Between a robot arm's elbow shaft and its forearm tube sits this part, which passes on up to 5 N m of drive torque and 5.4 N m of bending. Taking x from the elbow axis outward, the shaft below offers a 32 mm face with a 16.96 mm spigot, four M4 threads on a 12 mm radius at 45° and a 3 mm dowel at x −12; on top lie the 35 mm square tube, starting at x 28 and held by M4 screws at x 40 and 94, y ±9, and a small circuit module with M3 screws at x −26, y ±12. Cover screws of 3.5 mm pass at x 88, y ±27, and the covers leave a radius of 40 mm round the elbow and a half-width of 36 mm at x 76; yearly need is 96.

Everything here mates on two parallel faces, so a flat plate will do, and laser cutting suits 96 a year. It is 6.35 mm aluminium 6061-T6, anodised.

The outline is an oval from a 37 mm radius at the elbow to 35 mm at x 76. That is nearly all the room in the covers, and it brings the cover screws inside the edge.

The 17 mm pilot is bored after cutting, because it centres the arm on its shaft. The dowel fixes the angle, so the forearm returns to its calibrated direction after a repair. Its hole is reamed to 3.02 mm.

The section through the first tube screws has about 63 mm of metal left: 5,400 / (63 × 6.35² / 6) = 13 MPa. A slot of 38 × 24 mm lies between the tube's screws. The module's two threads are tapped in the plate, so no nuts are needed below it.

The part in build123d (millimetres):

```python
"""Forearm plate."""

import math
from collections import namedtuple
from functools import cache
from build123d import *

DOWN = (0, 0, -1)
SIDES = (-1, 1)
ON_BASE = (Align.CENTER, Align.CENTER, Align.MIN)
CUT = Mode.SUBTRACT
THICK = 6.35
PITCH = {1.6: 0.35, 2: 0.4, 2.5: 0.45, 3: 0.5, 4: 0.7, 5: 0.8, 6: 1, 8: 1.25, 10: 1.5}
CLEAR = {1.6: 1.8, 2: 2.4, 2.5: 3, 3: 3.4, 4: 4.5, 5: 5.5, 6: 6.6, 8: 9}
LINK2_WAIST = (104, 47)
LINK2_SCREWS, LINK2_PADS = ([(x, side * 27) for side in SIDES] for x in (88, 28))
ELBOW_DOWEL = (3, 10)
ELBOW_HUB_R = 12
TUBE_SCREWS = [(x, side * 9) for x in (40, 94) for side in SIDES]
HUB_BOARD_X = -26
Drilled = namedtuple("Drilled", "at along d depth pitch blind countersink reamed flat", defaults=(0, False, 0, False, False))


def tapped(at, along, d, depth, blind=False, pitch=None):
    return Drilled(at, along, d, depth, pitch or PITCH[d], blind)


def dowel_hole(dowel, at, depth=0):
    """Tight and blind, or a slip fit through a plate of that depth."""
    d, length = dowel
    return Drilled(at, DOWN, d + 0.02 * bool(depth), depth or length / 2 + 1, reamed=True)


def on_circle(radius, count, start=0):
    turns = [math.radians(start + 360 * k / count) for k in range(count)]
    return [(radius * math.cos(turn), radius * math.sin(turn)) for turn in turns]


def facing(at, way):
    """A place whose z points along way."""
    return Plane(at, z_dir=way).location


def rod(d, at, way, length, mode=Mode.ADD):
    with Locations(facing(at, way)):
        Cylinder(d / 2, length, align=ON_BASE, mode=mode)


def drill(holes):
    for hole in holes:
        rod(hole.d, hole.at, hole.along, hole.depth, CUT)
        if hole.blind:
            rod(hole.d - hole.pitch, hole.at, hole.along, hole.depth + 3 * hole.pitch, CUT)
        if hole.reamed:
            rod(hole.d - 0.2, hole.at, hole.along, hole.depth + 0.5, CUT)
            with Locations(facing(hole.at, hole.along) * Pos(0, 0, hole.depth + 0.5)):
                Cone(hole.d / 2 - 0.1, 0.2, 0.25 * hole.d, align=ON_BASE, mode=CUT)
        if hole.countersink:
            with Locations(facing(hole.at, hole.along)):
                Cone(hole.countersink / 2, hole.d / 2, (hole.countersink - hole.d) / 2, align=ON_BASE, mode=CUT)


def oval(start, end, plane=Plane.XY):
    """The outline round two circles (x, radius)."""
    (x0, r0), (x1, r1) = start, end
    lean = math.asin((r0 - r1) / (x1 - x0))
    a, b = [(x + r * math.sin(lean), r * math.cos(lean)) for x, r in (start, end)]
    with BuildSketch(plane) as outline:
        with BuildLine():
            ThreePointArc(a, (x0 - r0, 0), (a[0], -a[1]))
            Line((a[0], -a[1]), (b[0], -b[1]))
            ThreePointArc((b[0], -b[1]), (x1 + r1, 0), b)
            Line(b, a)
        make_face()
    return outline.sketch


PLATE2_BORES = [((0, 0), 17)]
HUB_BOARD_SCREWS = [(HUB_BOARD_X, side * 12) for side in SIDES]
PLATE2_HOLES = [tapped((x, y, THICK), DOWN, 3, THICK) for x, y in HUB_BOARD_SCREWS] + [dowel_hole(ELBOW_DOWEL, (-ELBOW_HUB_R, 0, THICK), THICK)]


@cache
def make_forearm_plate():
    with BuildPart() as plate:
        with BuildSketch():
            add(oval((0, 37), (LINK2_WAIST[0] - 28, 35)))
            Circle(PLATE2_BORES[0][1] / 2, mode=CUT)
            with Locations(*on_circle(ELBOW_HUB_R, 4, 45), *LINK2_SCREWS, *TUBE_SCREWS):
                Circle(CLEAR[4] / 2, mode=CUT)
            with Locations((67, 0)):
                SlotOverall(38, 24, mode=CUT)
        extrude(amount=THICK)
        drill(PLATE2_HOLES)
    return plate.part


result = make_forearm_plate()
```
